Design the load deck of a small tracked carrier. It is also the lid over the battery and electronics.

From the deck's centre, x across and y along:
- It seats on ten bosses with M8 threads, at x = ±193 and y = 0, ±174, ±348 mm.
- It must cover a 410 × 724 mm opening in the shell and press on the foam seal inside it.
- Screw heads on the shell begin at x = ±219, and the shell slopes away behind y = 371.
- Customers' racks need M8 threads at x = ±150, y = ±100 and ±300. No water may come through them.
- Below the underside lie the battery's terminals at 8 mm, its leads at 10 mm and its two straps at 17 mm, all clear of the rack points, and its lid at 23 mm.
- Load: 250 kg in the middle, doubled by bumps to 4.9 kN.
- Cargo slides on, so nothing may stand proud.

100 a year, outdoors. The shop can't tumble plates over 300 mm.

The deck spans 386 mm between its rows of bosses. I treat 348 mm of its length as a beam with the whole 4.9 kN in the middle: 473 N m, which on 8 mm plate gives 128 MPa. 5052-H32 yields at about 195. A 6 mm plate would reach 227. At 8 mm the plate sags about 6 mm in the middle, which leaves 2 mm over the terminals. At the rack points it sags about 2 mm, so the nuts, 19 mm deep, stay off the lid.

The plate is 416 × 730 mm with 8 mm corners. It overlaps the opening by 3 mm all round and stays 11 mm from the shell's screw heads.

The ten fixing holes are countersunk to 18 mm, so M8 heads lie flush. The eight rack points are 10.5 mm holes for closed clinch nuts pressed in from below. Their closed ends keep water out of the hull, and the paint, which goes on after the nuts are in, seals their rims. Their top edges are broken 0.3 mm; the lower ones stay sharp, because the nut bites there.

The outline is laser-cut, and the holes for nuts and screws are drilled. The program draws the outline's edges sharp; at this length they are broken 0.3 mm on a router.

CAD program (CadQuery, mm):

```python
"""Deck."""

import cadquery as cq

SIDES = {"left": 1, "right": -1}
CLEAR = {3: 3.4, 4: 4.5, 5: 5.5, 6: 6.6, 8: 9, 10: 11, 12: 13}  # clearance holes
DECK_THREAD = 8
EDGE_BREAK = 0.3  # on the rack holes' top edges; the outline is drawn sharp, and gets the same from a chamfer mill
NUT_HOLE = {6: 8.75, 8: 10.5}
DECK_W = 416
DECK_L = 730
DECK_T = 8
DECK_SCREWS = [(side * 193, 174 * k) for side in SIDES.values() for k in range(-2, 3)]  # (x, y) about its middle
PAYLOAD_POINTS = [(x, y) for x in (-150, 150) for y in (-300, -100, 100, 300)]  # M8
SINK_D = 18  # takes an ISO 10642 M8 head

deck = (
    cq.Workplane("XY")
    .box(DECK_W, DECK_L, DECK_T, centered=(True, True, False))
    .edges("|Z")
    .fillet(8)
    .faces(">Z")
    .workplane(origin=(0, 0, DECK_T))
    .pushPoints(DECK_SCREWS)
    .cskHole(CLEAR[DECK_THREAD], SINK_D, 90)
    .faces(">Z")
    .workplane(origin=(0, 0, DECK_T))
    .pushPoints(PAYLOAD_POINTS)
    .cskHole(NUT_HOLE[DECK_THREAD], NUT_HOLE[DECK_THREAD] + 2 * EDGE_BREAK, 90)  # the nuts bite the sharp edge below
)

result = deck
```
